A 24 g indoor quadcopter flies on four small propellers. This one turns anticlockwise, seen from above.

- Lift 6 g at 25,000 rpm and 11 g at 35,000 rpm.
- The motor is rated at 0.30 mN m, with a peak of 0.8.
- The shaft is plain, 0.8 mm across, and stands 5.0 mm out of the motor's top, which is the datum for heights.
- A fixed lip with a 4.2 mm hole surrounds the shaft from 0.2 to 1.1 mm; the collar round it ends at 1.5 mm.
- The next rotor's axis is 50 mm away, and nothing may stand higher than 6.4 mm.
- A parent changes it by hand, without tools. It hits walls and floors.
- 400,000 a year.

The diameter is 38 mm. That leaves 12 mm to an equal neighbour, and the estimated hover torque of 0.26 mN m stays within the motor's rating; thrust is still to be tested. The blades are widest, about 7.4 mm, inside half the radius, and flatten from 20 degrees at a radius of 6.3 mm to 8.5 at 16.5, because the outer parts move faster.

Polypropylene is light and bends in a crash. Edges 0.55 mm thick and a middle of up to 0.9 mm let the blades fill.

The hub is 3.1 mm across, so it turns freely inside the lip. Its bore has three flats 0.72 mm across that crush on the shaft, and it is 4.3 mm deep: the shaft meets its floor with the hub 0.7 mm above the motor. The hub is 5.7 mm high, so its top stands at 6.4 mm, just at the limit, and a shaft that stands out slightly long puts it over. The hub must come down to 5.4 mm: its top then stands at 6.1 mm, and 0.95 mm of plastic remains between the shaft's end and the dimple.

The mould parts along the blade edges. The gate lies in a dimple on the axis, so both blades fill alike and balance.

CAD program (CadQuery, mm):

```python
"""Propeller B. Its heights are from the underside of the hub, 0.7 mm above the motor's top; MOTOR_Z, MOTOR_TOP and HUB_Z are from the ground."""

import math
import cadquery as cq

MOTOR_LENGTH = 14
MOTOR_Z = 4.6
SHAFT_OUT = 5
MOTOR_TOP = MOTOR_Z + MOTOR_LENGTH
HUB_Z, HUB_D, HUB_SHOULDER, HUB_HEIGHT = 19.3, 3.1, 4.6, 5.7
DIMPLE_D, DIMPLE_DEPTH = 1, 0.15  # the gate lies in it, on the axis, so that both blades fill alike
HUB_BORE, HUB_GRIP = 0.9, 0.72  # three flats in the bore crush on the shaft
HUB_DEPTH = MOTOR_TOP + SHAFT_OUT - HUB_Z  # the shaft's end seats on the floor and keeps the hub off the can
BLADE_EDGE, BLADE_THICK = 0.55, 0.9  # so that they fill
BLADE_ROWS = [  # radius; trailing edge across, high; leading edge across, high; camber
    (0.7, -1.2, 3.3, 1.1, 4.2, 0.1), (2.1, -2.25, 2.9, 2, 4.6, 0.3), (4.1, -3, 2.6, 2.9, 4.9, 0.5), (6.3, -3.4, 2.5, 3.6, 5, 0.6),
    (8.5, -3.25, 2.8, 3.8, 5, 0.55), (11, -2.8, 3.3, 3.3, 5, 0.45), (14, -2.4, 3.8, 2.65, 4.9, 0.3), (16.5, -2.15, 4.15, 2.2, 4.8, 0.2),
    (17.9, -2, 4.35, 1.75, 4.7, 0.15), (18.6, -1.65, 4.45, 0.95, 4.65, 0.08), (19, -1, 4.5, -0.1, 4.55, 0.02)]


def blade_rows():
    """BLADE_ROWS with three more on a smooth curve between each two: a loft through few sections ripples."""
    rows = BLADE_ROWS
    for _ in range(2):
        padded = [[3 * a - 3 * b + c for a, b, c in zip(*rows[:3])], *rows, [3 * a - 3 * b + c for a, b, c in zip(*rows[:-4:-1])]]
        between = [[(9 * (b + c) - a - d) / 16 for a, b, c, d in zip(*padded[k:k + 4])] for k in range(len(rows) - 1)]
        rows = [row for pair in zip(rows, between) for row in pair] + [rows[-1]]
    return rows


def blade_points(row, lift=0.0, bulge=0.0):
    """Trailing edge, middle and leading edge of one blade section, raised by lift at the edges and by bulge in the middle."""
    r, y0, z0, y1, z1, camber = row
    return [cq.Vector(r, y0, z0 + lift), cq.Vector(r, (y0 + y1) / 2, (z0 + z1) / 2 + camber + bulge), cq.Vector(r, y1, z1 + lift)]


def make_propeller_b():
    """Lifts when it turns anticlockwise, seen from above."""
    sections = []
    for row in blade_rows():
        thick = BLADE_EDGE + (BLADE_THICK - BLADE_EDGE) * math.tanh((row[3] - row[1]) / 2.5)
        above, below = (blade_points(row, s * BLADE_EDGE / 2, s * thick / 2) for s in (1, -1))
        sections.append(cq.Wire.assembleEdges([
            cq.Edge.makeSpline(above, parameters=[0, 1, 2]), cq.Edge.makeLine(above[2], below[2]),
            cq.Edge.makeSpline(below[::-1], parameters=[0, 1, 2]), cq.Edge.makeLine(below[0], above[0])]))
    blade = cq.Workplane(obj=cq.Solid.makeLoft(sections))

    r = HUB_D / 2
    # the dome's arc leaves the flat top at a slope of 1 in 5
    dx, dz = r - 0.3 - 0.6, HUB_SHOULDER + 0.3 - HUB_HEIGHT
    start, chord = math.atan2(-0.2, 1), math.atan2(dz, dx)
    reach = math.hypot(dx, dz) / 2 / math.cos((start - chord) / 2)
    middle = (0.6 + reach * math.cos((start + chord) / 2), HUB_HEIGHT + reach * math.sin((start + chord) / 2))
    hub = (
        cq.Workplane("XZ")
        .moveTo(r - 0.05, HUB_SHOULDER)
        .lineTo(r, HUB_SHOULDER - 1.2)
        .lineTo(r - 0.05, 0)
        .lineTo(0, 0)
        .lineTo(0, HUB_HEIGHT)
        .lineTo(0.6, HUB_HEIGHT)
        .threePointArc(middle, (r - 0.3, HUB_SHOULDER + 0.3))
        .close()
        .revolve(360, (0, 0, 0), (0, 1, 0))
    )

    bore = (
        cq.Workplane("XY").circle(HUB_BORE / 2).extrude(HUB_DEPTH)
        .intersect(cq.Workplane("XY").polygon(3, 2 * HUB_GRIP).extrude(HUB_DEPTH))
    )
    lead_in = cq.Solid.makeCone(HUB_BORE / 2 + 0.25, HUB_GRIP / 2 - 0.05, 0.4)
    dimple = cq.Solid.makeCone(DIMPLE_D / 3, DIMPLE_D / 2, DIMPLE_DEPTH, pnt=cq.Vector(0, 0, HUB_HEIGHT - DIMPLE_DEPTH))
    return (
        hub
        .union(blade)
        .union(blade.rotate((0, 0, 0), (0, 0, 1), 180))
        .cut(bore)
        .cut(cq.Workplane(obj=lead_in))
        .cut(cq.Workplane(obj=dimple))
    )


result = make_propeller_b()
```
